We need the piece that joins each leg of a welded robot stand to a concrete floor. There are four per stand, so 1,600 a year.

The leg is a 90 × 90 mm steel tube with an 8 mm wall, welded upright on the middle of your piece. Its top end gets closed later by welding. A 10 mm rib stands on the middle of each leg face and reaches 70 mm outward; it is welded to your piece too.

The floor takes four bonded M20 anchors per leg, with 37 mm washers. You choose where they go, but a socket must reach every nut past leg and ribs.

In the worst case the leg lifts with 28 kN and brings bending of 8.4 and 5.4 kN·m about its two cross axes. The hall is dry to damp, and people handle the stand at every move.

The leg's bending must reach the floor through four anchors, so they belong far apart and clear of the ribs: in the corners, at ±88 mm on a 240 mm square. The hardest-pulled anchor then takes 28/4 + (8.4 + 5.4)/(2 × 0.176) = 46 kN.

That corner overhangs the line between two rib ends by about 40 mm. In 20 mm plate this gives 46 kN × 40 mm over 156 × 20²/6 mm³, about 177 MPa. S355 stands that and welds well to the leg.

The outline and the 22 mm holes are laser-cut in one go, with nothing left to machine. A fifth 22 mm hole in the middle vents the tube while its top is welded shut. Corners have a 10 mm radius, and tumbling breaks the edges for the hands that move the stand. Paint follows once the stand is welded.

The model, in OpenSCAD:

```openscad
// Foot.

$fn = 96;

CLEARANCE_20 = 22;
CORNER = 10;
FOOT = [240, 20];
CENTRE = [[0, 0]];
eps = 0.01;

function both(v) = [-v, v];
function grid(xs, ys) = [for (x = xs, y = ys) [x, y]];

ANCHORS = grid(both(FOOT[0] / 2 - 32), both(FOOT[0] / 2 - 32));

module rounded_box(w, h, radius) {
    offset(r = radius)
        square([w - 2 * radius, h - 2 * radius], center = true);
}

module foot_blank() {
    difference() {
        linear_extrude(FOOT[1])
            rounded_box(FOOT[0], FOOT[0], CORNER);
        for (spot = concat(ANCHORS, CENTRE))  // the middle hole vents the leg
            translate([spot[0], spot[1], -eps])
                cylinder(d = CLEARANCE_20, h = FOOT[1] + 2 * eps);
    }
}

foot_blank();
```
